Customers lock their toolbox with a padlock of 6 to 7 mm shackle, which needs something on the body's front to pass through. The wall there is 1 mm sheet and may be pierced; from its outer face and a point 16 mm below the hinge pin of a flap on the lid, the closed flap lies 1.5 to 2.5 mm out and has an upright slot 4 mm wide, reaching 12 mm above that point and 8 mm below. A locked lid that is forced up drives the slot's lower end against this part with 250 N, thieves and careless users tug the padlock outward, and a flap left hanging must slide over the part from above as the lid shuts: 30,000 a year, outdoors.

A flat plate standing edge-on in the flap's slot takes the upward load in its own plane, where it is stiffest. It is 1.52 mm S355, stamped and bent in a progressive die, leaving over 1 mm each side in the slot.

The hole is 7.5 mm, centred 7.5 mm out. Its near edge is 1.25 mm beyond the closed flap, so the shackle goes in freely and traps the flap. About 2.5 mm of metal surrounds the hole.

The plate comes through the wall from inside, and a 14 mm foot, bent square, is welded behind. A tug on the padlock therefore pulls the foot against the sheet and does not peel it off.

The top falls at 30 degrees from level, which is 60 from the wall, to a rounded nose 13.8 mm out. A hanging flap climbs this ramp as the lid comes down. The eye is tumbled, and powder coated with the body.

The part in CadQuery (millimetres):

```python
"""Padlock eye. The origin is on the wall's outer face, 16 mm below the flap's pin; Y runs up the wall, Z out from it."""

from math import cos, radians, tan
import cadquery as cq

T = 1  # the shell's sheet
HEAVY = 1.52
EYE_H = 7.5
EYE_R = 6.3
EYE_HOLE = 7.5
EYE_RAMP = 30  # a flap that is left down rides out over it as the lid shuts
EYE_TOP = EYE_R / cos(radians(EYE_RAMP)) + EYE_H * tan(radians(EYE_RAMP))
EYE_NOSE = [(EYE_TOP, 0), (EYE_R * tan(radians(45 - EYE_RAMP / 2)), EYE_H + EYE_R), (-EYE_R, EYE_H + EYE_R)]  # y, z
EYE_NOSE_R = 6  # corner radius
EYE_FOOT = 14
EYE_RISE = T + EYE_H + EYE_R - HEAVY

# The bent sheet, seen from below
sheet = (
    cq.Workplane("XZ")
    .moveTo(-EYE_FOOT - 1.5 * HEAVY, -T - HEAVY)
    .hLine(EYE_FOOT)
    .tangentArcPoint((2 * HEAVY, 2 * HEAVY), relative=True)
    .vLine(EYE_RISE)
    .hLine(-HEAVY)
    .vLine(-EYE_RISE)
    .tangentArcPoint((-HEAVY, -HEAVY), relative=True)
    .hLine(-EYE_FOOT)
    .close()
    .extrude(EYE_FOOT, both=True)
)

# The outline and the hole, seen from the side of the box
outline = (
    cq.Workplane("YZ")
    .polyline([(EYE_TOP, -EYE_FOOT), *EYE_NOSE, (-EYE_R, -EYE_FOOT)])
    .close()
    .moveTo(0, EYE_H)
    .circle(EYE_HOLE / 2)
    .extrude(2 * EYE_FOOT, both=True)
    .edges("|X and >Z")
    .fillet(EYE_NOSE_R)
)

result = sheet.intersect(outline)
```
